This is the top half of a toy quadcopter's body; it closes the body and keeps the four drives in place. Millimetres, heights from the seam; u runs out along each diagonal arm, v across.

- Lower half: waist 75, pods of radius 18.5 at u 116; tabs rise 1.5 inside the wall. A screw at u 44 reaches 5.8 up.
- Drives: plate top at 0, screws at u 96, v ±8.8 reach 4.6 up. The carrier's two stays, 3 wide, run out from u 116 at ±65 degrees, their top also at 0. A 6 mm tower rises at u 116 and bears a collar, 20 across, from 11 up. The motor, 8.5 across, stands at u 100.1 up to 16.4; it must stay down and be cooled.
- Lamp lenses: hold them down at u 85.5, v ±4.7, height -8.1.
- Guard, from the rotor's axis: boss of 5.4 with a screw at radius 15.3, pegs of 2.4 at radius 13.5, ±40 degrees; boss and pegs end at 5, the screw at 1.
- Propeller: radius 76, lowest edge at 26.

Keep it light, since the rotors have little lift to spare. Yearly need: 100,000.

Lightness sets the wall at 0.9 mm. The shell is moulded in ABS and parted at the flat seam, with every boss and pin along the draw.

Each motor stands higher than the arm, so a housing of 16 x 13.6 mm rises round it to 20.5 mm, more than 5 mm under the propeller. Five slots, 1.5 mm wide, run down its sides for cooling. Inside, a rib ends at 16.7 mm, 0.3 mm above the motor, so the motor cannot climb out of its seat.

Bosses of 3.5 mm end at the seam and clamp the drive plates; their pilots are 5.5 mm deep for the 4.6 mm of screw. Pins of 1.6 mm run on past the seam to the lenses, which then need no screws.

The guard gets a 5.6 mm seat and two 2.6 mm holes in the top of the pod, so the pegs stop it turning and its screw only holds it down. The tower's hole leaves play all round, because the carrier alone positions the rotor.

The model, in CadQuery:

```python
"""Upper shell."""

import math
import cadquery as cq

ROTOR_U = 116
ARMS = {"front left": -45, "rear left": 45, "rear right": 135, "front right": 225}
WALL = 0.9
DRAFT = 0.6
PLAY = 0.2  # between mouldings
PILOT_D = 1.35
WELL_D = 3.6
BOSS_D = 3.5
TUBE_D = WELL_D + 2 * WALL
POD_R, WAIST = 18.5, 26.5
OUTLINE = [(WAIST, WAIST, 0), (36, 20, 10), (48, 16.5, 34), (61, 14.3, 55), (73, 12.9, 71), (85, 12.3, 85), (96, 13.9, 97), (106, 17, 107), (ROTOR_U, POD_R, ROTOR_U)]
CROWN = [(0, 24, 0.8, 0.45), (20, 23, 0.7, 0.45), (40, 19.5, 0.58, 0.48), (60, 15.2, 0.55, 0.55), (80, 10.8, 0.6, 0.55), (96, 9.5, 0.68, 0.58), (ROTOR_U, 10.3, 0.85, 0.62)]
SEAM_LEAN = 0.06  # draft at the seam
RIB_POINTS = 12
MODULE = 0.3
PINION_TEETH = 13
WHEEL_TEETH = 93
CENTRES = MODULE * (PINION_TEETH + WHEEL_TEETH) / 2
MOTOR_U = ROTOR_U - CENTRES
MOTOR_D = 8.5
MOTOR_L = 20
MOTOR_FACE_Z = -3.6
TOWER_D = 6
SOCKET_TOP_Z = 7
EARS = [(96, 8.8), (96, -8.8)]
STAY_ANGLES = (65, -65)
FORK_R = 15.6
HOUSING_U, HOUSING_L, HOUSING_W, HOUSING_R, HOUSING_Z0, HOUSING_Z1, HOUSING_DRAFT = 98, 16, 13.6, 2.6, 6, 20.5, 2.5
BLEND_Z, BLEND_ANGLE = 10.9, 25  # at the housing's foot
SLOT_W, SLOT_Z, SLOT_DEEP, SLOT_US = 1.5, 11.5, 1.7, (96.5, 101.5)
BUTTON_U, BUTTON_D, BUTTON_Z, BUTTON_SLOPE = 82, 6.5, 11.3, 7
ROOT_SCREW_U = 44
COLLAR_Z0 = 11
LENS_U = 85.5
LENS_FLANGE_Z = -9.3
LENS_T = 1.2
LENS_PIN_V = 4.7
LENS_PINS = [(LENS_U, LENS_PIN_V), (LENS_U, -LENS_PIN_V)]
GUARD_SCREW_R = 15.3
GUARD_SEAT_Z = 5
GUARD_PEG_R, GUARD_PEG_ANGLES, GUARD_PEG_D, GUARD_PEG_Z = 13.5, (40, -40), 2.4, 5


def polar(r, angle, u=0):
    return u + r * math.cos(math.radians(angle)), r * math.sin(math.radians(angle))


def peg(d, root, tip, points, draft=DRAFT):
    """A boss, pin or cored hole along z at each point: d across at its tip, wider toward its root."""
    length = abs(tip - root)
    radii = (d / 2 + length * math.tan(math.radians(draft)), d / 2)
    foot = cq.Vector(0, 0, min(root, tip))
    if draft:
        pin = cq.Solid.makeCone(*(radii if root < tip else radii[::-1]), length, foot)
    else:
        pin = cq.Solid.makeCylinder(d / 2, length, foot)
    pin = pin.rotate(cq.Vector(0, 0, 0), cq.Vector(0, 0, 1), 25)
    return cq.Workplane().pushPoints(points).eachpoint(pin).combine()


def rib(length, width, root, tip, points):
    """A rib or slot along z at each point: length by width at its tip, wider toward its root."""
    grow = 2 * abs(tip - root) * math.tan(math.radians(DRAFT))
    bar = (
        cq.Workplane(origin=(0, 0, root))
        .rect(length + grow, width + grow)
        .workplane(offset=tip - root)
        .rect(length, width)
        .loft(ruled=True)
        .val()
    )
    return cq.Workplane().pushPoints(points).eachpoint(bar).combine()


SEAM_LINE = cq.Edge.makeSpline(
    [cq.Vector(*p) for p in OUTLINE],
    tangents=[cq.Vector(8, -8, 0.5), cq.Vector(10, 0, 9)],
    parameters=list(range(len(OUTLINE))),
    scale=False,
)


def between(rows, x):
    """The columns of a table at x, on a smooth curve that runs level at both ends."""
    if x >= rows[-1][0]:
        return rows[-1][1:]
    k = max(i for i, row in enumerate(rows) if row[0] <= x)
    a, b = rows[k], rows[k + 1]
    step = b[0] - a[0]
    t = (x - a[0]) / step

    def slope(i, c):
        return 0 if i in (0, len(rows) - 1) else step * (rows[i + 1][c] - rows[i - 1][c]) / (rows[i + 1][0] - rows[i - 1][0])

    return [(1 - t) ** 2 * ((1 + 2 * t) * a[c] + t * slope(k, c)) + t * t * ((3 - 2 * t) * b[c] + (t - 1) * slope(k + 1, c)) for c in range(1, len(a))]


def skin_point(s, t):
    """On the section at row s of the outline: t runs from the ridge (0) to the seam (1)."""
    u, v, ridge = SEAM_LINE.positionAt(s, mode="parameter").toTuple()
    _, wide, tall = between(CROWN, ridge)
    out = 3 * (1 - t) ** 2 * t * wide + 3 * (1 - t) * t * t * (1 - SEAM_LEAN * tall) + t**3
    high = (1 - t) ** 3 + 3 * (1 - t) ** 2 * t + 3 * (1 - t) * t * t * tall
    x, y = ridge + out * (u - ridge), out * v
    return cq.Vector(x, y, high * between(CROWN, math.hypot(x, y))[0])


def skin_section(s, depth):
    """One section of the skin, set in by depth."""
    last, step, points = len(OUTLINE) - 1, 0.001, []
    for k in range(RIB_POINTS + 1):
        t = k / RIB_POINTS
        down = skin_point(s, min(t + step, 1)) - skin_point(s, max(t - step, 0))
        along = skin_point(min(s + step, last), t) - skin_point(max(s - step, 0), t)
        x, y, z = (skin_point(s, t) + down.cross(along).normalized() * depth).toTuple()
        if s == 0:
            x = y = (x + y) / 2 * (k > 0)
        points.append(cq.Vector(ROTOR_U if s == last else x, y * (k > 0), z * (k < RIB_POINTS)))
    return cq.Edge.makeSpline(points, parameters=list(range(RIB_POINTS + 1)))


def section_face(section, u):
    """The flat face between a section and its corner at u, below the ridge."""
    corner = cq.Wire.makePolygon([section.endPoint(), cq.Vector(u, 0, 0), section.startPoint()])
    return cq.Face.makeFromWires(cq.Wire.assembleEdges([section, *corner.Edges()]))


def skin(depth=0):
    """One arm's quarter of the body above the seam: a lofted flank, its mirror image and the revolved end of the pod."""
    sections = [skin_section(k / 3, depth) for k in range(3 * len(OUTLINE) - 2)]
    loft = cq.Solid.makeLoft([cq.Wire.assembleEdges([section]) for section in sections])
    flank = cq.Workplane(obj=loft).faces("%BSPLINE").val()
    end = cq.Solid.revolve(
        section_face(sections[-1], ROTOR_U), 180, cq.Vector(ROTOR_U, 0, 0), cq.Vector(ROTOR_U, 0, -1)
    )
    pod = cq.Workplane(obj=end).faces("%REVOLUTION").val()
    mitre = section_face(sections[0], 0)
    faces = [flank, flank.mirror("XZ"), pod, mitre, mitre.mirror("XZ")]
    seam = cq.Wire.assembleEdges(
        [edge for face in faces for edge in face.Edges() if edge.Length() > 1 and abs(edge.positionAt(0.5).z) < 0.001]
    )
    shell = cq.Shell.makeShell([*faces, cq.Face.makeFromWires(seam)])
    return cq.Workplane(obj=cq.Solid.makeSolid(shell).fix())


def four_arms(quarter):
    """The quarter on all four arms, sewn together along the mitres."""
    faces = [face for face in quarter.faces().vals() if not all(abs(p.X - abs(p.Y)) < 0.001 for p in face.Vertices())]
    shell = cq.Shell.makeShell(
        [face.rotate(cq.Vector(0, 0, 0), cq.Vector(0, 0, 1), angle) for angle in ARMS.values() for face in faces]
    )
    return cq.Workplane(obj=cq.Solid.makeSolid(shell))


def housing_prism(grow, height, taper):
    """The housing's plan, grown all round and drawn up from its foot."""
    plan = cq.Sketch().rect(HOUSING_L + 2 * grow, HOUSING_W + 2 * grow).vertices().fillet(HOUSING_R + grow)
    return cq.Workplane(origin=(HOUSING_U, 0, HOUSING_Z0)).placeSketch(plan).extrude(height, taper=taper)


def motor_housing(inset):
    housing = housing_prism(-inset, HOUSING_Z1 - HOUSING_Z0 - inset, HOUSING_DRAFT)
    if not inset:
        housing = housing.faces(">Z").edges().fillet(1.1)
    return housing


def housing_blend():
    grow = (BLEND_Z - HOUSING_Z0) * (math.tan(math.radians(BLEND_ANGLE)) - math.tan(math.radians(HOUSING_DRAFT))) - 0.1
    return housing_prism(grow, BLEND_Z - HOUSING_Z0, BLEND_ANGLE)


def upper_openings():
    """All that is open to the outside on one arm of the upper shell."""
    guard_screw = [(ROTOR_U + GUARD_SCREW_R, 0)]
    guard_pegs = [polar(GUARD_PEG_R, angle, ROTOR_U) for angle in GUARD_PEG_ANGLES]
    side_slots = [(u, side * HOUSING_W / 2) for u in SLOT_US for side in (1, -1)]
    return (
        peg(TOWER_D + 3 * PLAY, COLLAR_Z0, SOCKET_TOP_Z + 1, [(ROTOR_U, 0)])
        # seat of the guard's boss
        .union(peg(TUBE_D + PLAY, COLLAR_Z0, GUARD_SEAT_Z, guard_screw))
        .union(peg(PILOT_D, GUARD_SEAT_Z, 0, guard_screw, draft=0))
        .union(peg(GUARD_PEG_D + PLAY, COLLAR_Z0, GUARD_PEG_Z, guard_pegs))
        # cooling slots
        .union(rib(SLOT_W, 2 * SLOT_DEEP + 0.6, HOUSING_Z1 + 1, SLOT_Z, side_slots))
        .union(rib(2 * SLOT_DEEP + 0.6, SLOT_W, HOUSING_Z1 + 1, SLOT_Z, [(HOUSING_U - HOUSING_L / 2, 0)]))
    )


def upper_outside():
    button = (
        peg(BUTTON_D, -1.9, 0, [(0, 0)], draft=BUTTON_SLOPE + 3)
        .rotate((0, 0, 0), (0, 1, 0), BUTTON_SLOPE)
        .translate((BUTTON_U, 0, BUTTON_Z))
    )
    return skin().union(motor_housing(0).union(housing_blend())).union(button).cut(upper_openings())


def upper_room():
    """The hollow of the upper shell, with its bosses left standing."""
    root_screw = [(ROOT_SCREW_U, 0)]
    guard_screw = [(ROTOR_U + GUARD_SCREW_R, 0)]
    stays = [polar(FORK_R - 1.5, angle, ROTOR_U) for angle in STAY_ANGLES]
    bosses = (
        peg(BOSS_D, 10, 0, EARS)
        .cut(peg(PILOT_D, 0, 5.5, EARS, draft=0))
        .union(peg(BOSS_D, 20, 0, root_screw))
        .cut(peg(PILOT_D - 0.2, 0, 13, root_screw, draft=0.5))
        .union(peg(TUBE_D + PLAY + 2 * WALL, COLLAR_Z0, GUARD_SEAT_Z - WALL, guard_screw))
        .union(peg(BOSS_D, GUARD_SEAT_Z, 0, guard_screw))
        # bear on the carrier's stays
        .union(peg(1.8, 10, 0, stays))
        .union(peg(2.1, 10, 0, LENS_PINS))
        # keeps the motor down, and its pinion in mesh
        .union(rib(3, WALL, HOUSING_Z1, MOTOR_FACE_Z + MOTOR_L + 0.3, [(MOTOR_U + MOTOR_D / 2 - 0.4, 0)]))
    )
    return skin(WALL).union(motor_housing(WALL)).cut(bosses)


def upper_proud():
    """Pins that stand out past the seam and hold the lens down."""
    return peg(1.6, 0, LENS_FLANGE_Z + LENS_T, LENS_PINS)


quarter = upper_outside().cut(upper_room()).union(upper_proud())

result = four_arms(quarter)
```
